- Job: hold the gearhead end of a drive motor on the axis of a rover's body tube, 35 mm bore. One piece must suit both sides.
- Distances run along the axis from the tube's middle.
- Motor: 16 mm across, front face at 51, pilot 9 × 1.5 mm, four M2 threads on a 13 mm circle.
- Tube: M2.5 screws enter from above and below at 49.
- Circuit board: bears 9.7 mm in front of the axis, with one M2 screw at 49, 8 mm above centre on the rover's left side and 8 mm below on its right. It enters 2.9 mm.
- Connecting spine: bears 11 mm behind the axis, in a seat 8.05 mm long and 1 mm deep with its middle at 49.5, with two M2 screws at 49.5, 7 mm above and below centre. They enter 3.2 mm.
- Free room: from 44 (battery) to 55.5 (turning clutch).
- Torque: 0.6 N·m at most.
- Dry inside the tube; four a year.

The motor has to sit true to the tube, so one solid piece locates on both. I mill it from aluminium, with outline, motor seat and pilot hole in one set-up.

It is a 34.9 mm disc, 8 mm long, with flats at 9.7 and 11 mm for board and spine. A 16.1 mm sleeve takes 5.5 mm of the gearhead. The web in front is 2.5 mm thick; with 1.6 mm screw heads on it, 0.4 mm remains to the clutch.

At full torque each of the four motor screws sees 0.6 / (4 × 0.0065) = 23 N, which is light for M2.

The board's and spine's threads are blind, 4.5 mm deep to the drill's shoulder. On the centre line the board's would break into the motor seat, as only 1.65 mm of metal stands there. At 8 mm off centre, 0.8 mm remains beside the hole. Chamfers lead the bracket into the tube.

CAD program (CadQuery, mm):

```python
"""Front bracket.

Z is the distance from the tube's middle, and Y points behind. Up is -X on the rover's left side and +X on its right.
In the names of sizes, _X means along the tube and _Z up or down.
"""

import cadquery as cq

LEAD_IN = 0.5
M2_CLOSE = 2.2
TAP_DRILL = {2: 1.6, 2.5: 2.05, 3: 2.5, 4: 3.3}
TUBE_D = 38
TUBE_BORE = 35
MOTOR_D = 16
MOTOR_FACE = 51
MOTOR_PILOT_D = 9
MOTOR_PCD = 13
BRACKET_D, BRACKET_BORE, BRACKET_FLAT = TUBE_BORE - 0.1, MOTOR_D + 0.1, 9.7
FRONT_IN, FRONT_WEB, FRONT_SCREW_X = 45.5, 2.5, 49
FRONT_OUT = MOTOR_FACE + FRONT_WEB
BRACKET_BACK = 11
BOARD_SCREW_Z, SPINE_SCREW_Z = 8, 7  # their blind holes pass beside the motor's seat
BOARD_TAP, BOARD_DRILL = 3.8, 4.5  # the spine's screws likewise


def turned(outline):
    """A solid turned about Z from an outline of (diameter, z) corners."""
    return (
        cq.Workplane("XZ")
        .polyline([(d / 2, z) for d, z in outline])
        .close()
        .revolve(360, (0, 0), (0, 1))
    )


def blind_thread(d, tapped_to, drilled_to):
    """The room of a blind tapped hole under z = 0, with the drill's point."""
    core = TAP_DRILL[d]
    return turned([(0, 0), (d, 0), (d, -tapped_to), (core, -tapped_to), (core, -drilled_to), (0, -drilled_to - 0.3 * core)])


def bracket_blank(start, end, board_screw):
    """The outline between two levels, chamfered where it slides in the tube, with the threads for spine and board."""
    # A disc in the tube's bore, with a flat in front for the main board and one behind for the spine
    flats = (
        cq.Workplane("XY", origin=(0, -BRACKET_FLAT, start))
        .box(TUBE_D, BRACKET_FLAT + BRACKET_BACK, end - start, centered=(True, False, False))
    )
    blank = (
        cq.Workplane("XY", origin=(0, 0, start))
        .circle(BRACKET_D / 2)
        .extrude(end - start)
        .edges("%CIRCLE")
        .chamfer(LEAD_IN)
        .intersect(flats)
    )
    thread = blind_thread(2, BOARD_TAP, BOARD_DRILL)
    spine_thread = thread.rotate((0, 0, 0), (1, 0, 0), -90)
    board_thread = thread.rotate((0, 0, 0), (1, 0, 0), 90)
    for way in (1, -1):
        blank = blank.cut(spine_thread.translate((way * SPINE_SCREW_Z, BRACKET_BACK, (start + end) / 2)))
    return blank.cut(board_thread.translate((board_screw[0], -BRACKET_FLAT, board_screw[1])))


bracket = (
    bracket_blank(FRONT_IN, FRONT_OUT, (-BOARD_SCREW_Z, FRONT_SCREW_X))
    .faces("<Z")
    .workplane(origin=(0, 0, FRONT_IN))
    .cboreHole(MOTOR_PILOT_D, BRACKET_BORE, MOTOR_FACE - FRONT_IN)
    .faces("<Z")
    .edges(cq.selectors.RadiusNthSelector(0))
    .chamfer(LEAD_IN)
    .faces(">Z")
    .workplane(origin=(0, 0, FRONT_OUT))
    .polarArray(MOTOR_PCD / 2, 45, 360, 4)
    .hole(M2_CLOSE)
)

# M2.5, above and below
side_holes = (
    cq.Workplane("YZ", origin=(0, 0, FRONT_SCREW_X))
    .circle(2.5 / 2)
    .extrude(TUBE_D / 2, both=True)
)

result = bracket.cut(side_holes)
```
